- Air cylinder and diaphragm clamp of a purge valve. 400 a year.
- Datum: the valve body's top face, z up, millimetres.
- Body: 38 square, with a 33 recess 3 deep. In it lies a diaphragm rim, 32.8 across and 2 thick, on an O-ring sunk in the recess floor, to be held without crushing. The web inside 25 diameter needs backing when it lifts.
- Four M4 screws on a 28 square come up 15 from below, 210 N each, and are retightened as the plastic body settles.
- Piston: O-ring for a 30 bore, underside at z 18 when shut, lift 2.5, plus 1 of seat wear downward. Its 9.8 rod has an O-ring at z 11 and carries a 16.5 disc.
- Cap: 37 across, M34 × 1, seated at z 23. It compresses a spring from 50 to 31, which must be slack before the cap comes off.
- Right side: M5 pilot fitting, up to 5.5 bar.
- Liquid that passes the diaphragm must show outside.

This piece stays on the dry side, so it can be metal: 6061-T6, sawn and squared, then turned, drilled and anodised. Aluminium holds the tie screw threads without the creep of plastic.

- A 32.8 mm spigot reaches 1 mm into the 3 mm recess, leaving exactly the rim's 2 mm. The square face lands on the body and takes the screw load. Inside the rim a 17° shelf backs the lifted web.
- The bore floor is at z 17, 1 mm below the shut piston, for seat wear.
- Pilot air enters at the side and climbs a 2 mm drilling to that floor, past the vented room behind the diaphragm. A cross drilling through that room ends in an M5 port on each side; one left open shows a leak.
- The threaded spigot is 24 mm long. The spring needs 19 mm to go slack, and the cap still has about four turns of thread then.
- The thinnest wall under air pressure is 1.2 mm, at the thread relief: 0.55 × 15 / 1.2 = 6.9 MPa at 5.5 bar.

CAD program (CadQuery, mm):

```python
"""Actuator base. Lands on the valve body, so that the tie screws cannot crush the diaphragm's rim.

Here z = 0 is the floor of the body's recess, 3 mm below the body's top face.
"""

from math import radians, tan
import cadquery as cq

PITCH = {4: 0.7, 5: 0.8}  # metric coarse
SCREW = 4
AIR_PORT = 5
PLAY = 0.2
EDGE = 0.5
BLOCK = 38
TIES = 28
TIE_DEPTH = 17
CAP_Z = 26
RIM, CHAMBER, DISC = 33, 25, 16.5
ROD, BORE, FLOOR, MOUTH = 10, 30, 20, 49
THREAD, SPIGOT = 34, 24  # the spring is slack four turns before the cap comes off
PURGE_SINK = 3
RIM_T = 2
ROOT_R = 0.8
SHELF_Z = 0.6
SHELF_LAND = 1
SHELF_ANGLE = 17
FINE = 1
RELIEF = 2
DRY_H = 10.5  # vented room round the rod, behind the diaphragm
VENT_D = 2
SIDE_PORT_Y, SIDE_PORT_Z, PORT_DEPTH = 4.5, 8, 5.5
RISER_X = 11  # pilot drilling up to the piston


def turned(profile):
    """A solid of revolution about z from (diameter, z) corners."""
    points = [(d / 2, z) for d, z in profile]
    return cq.Workplane("XZ").polyline(points).close().revolve(360, (0, 0, 0), (0, 1, 0))


def drill_point(d):
    return d / 2 / tan(radians(59))


def core_depth(d, depth):
    return depth + 3 * PITCH[d]


def drilled(d, depth):
    return turned([(0, 0), (d, 0), (d, -depth), (0, -depth - drill_point(d))])


def tapped(d, depth):
    core, bottom = d - PITCH[d], -core_depth(d, depth)
    return turned([(0, 0), (d, 0), (d, -depth), (core, -depth), (core, bottom), (0, bottom - drill_point(core))])


def stub(outline):
    return turned([(0, outline[0][1]), *outline, (0, outline[-1][1])])


# Outline of the thread that takes a cap.
root, end = THREAD - 1.6 * FINE, CAP_Z + SPIGOT
spigot = [(root, CAP_Z), (root, CAP_Z + RELIEF), (THREAD, CAP_Z + RELIEF),
          (THREAD, end - 0.7 * FINE), (THREAD - 1.4 * FINE, end)]

# Piston bore and rod guide, each with a lead-in.
wide = BORE + 0.8
air_bore = [(wide, end), (wide, MOUTH), (BORE, MOUTH - 1.6), (BORE, FLOOR),
            (ROD + 1, FLOOR), (ROD, FLOOR - 1), (ROD, DRY_H)]

# From the rod guide, round the shelf
room, land = DISC + 2 * EDGE, CHAMBER - 2 * SHELF_LAND
dry_room = [(room, DRY_H), (room, SHELF_Z + (land - room) / 2 * tan(radians(SHELF_ANGLE))), (land, SHELF_Z)]

# to the face that clamps the rim.
shelf = [(CHAMBER, SHELF_Z), (CHAMBER + 2 * ROOT_R - PLAY, RIM_T)]

BASE_PORTS = [cq.Location((x * BLOCK / 2, y * SIDE_PORT_Y, SIDE_PORT_Z), (0, 90 * x, 0))
              for x, y in ((1, 1), (1, -1), (-1, -1))]

base = (
    cq.Workplane("XY", origin=(0, 0, PURGE_SINK))
    .box(BLOCK, BLOCK, CAP_Z - PURGE_SINK, centered=(True, True, False))
    .union(
        cq.Workplane("XY", origin=(0, 0, RIM_T))
        .circle((RIM - PLAY) / 2)
        .extrude(PURGE_SINK - RIM_T)  # holds the rim on its O-ring
    )
    .union(stub(spigot))
    .union(stub(shelf))
    .cut(stub(air_bore + dry_room))
)

tie = tapped(SCREW, TIE_DEPTH).val()
base = base.cut(
    cq.Workplane("YX", origin=(0, 0, PURGE_SINK))
    .rarray(TIES, TIES, 2, 2)
    .eachpoint(lambda loc: tie.moved(loc), True)
)

port = tapped(AIR_PORT, PORT_DEPTH).val()
for location in BASE_PORTS:
    base = base.cut(cq.Workplane(obj=port.moved(location)))

base = base.cut(
    cq.Workplane("YZ", origin=(0, -SIDE_PORT_Y, SIDE_PORT_Z))
    .circle((AIR_PORT - PITCH[AIR_PORT]) / 2)
    .extrude(BLOCK, both=True)
)
base = base.cut(drilled(VENT_D, FLOOR - SIDE_PORT_Z).translate((RISER_X, SIDE_PORT_Y, FLOOR)))

result = base
```
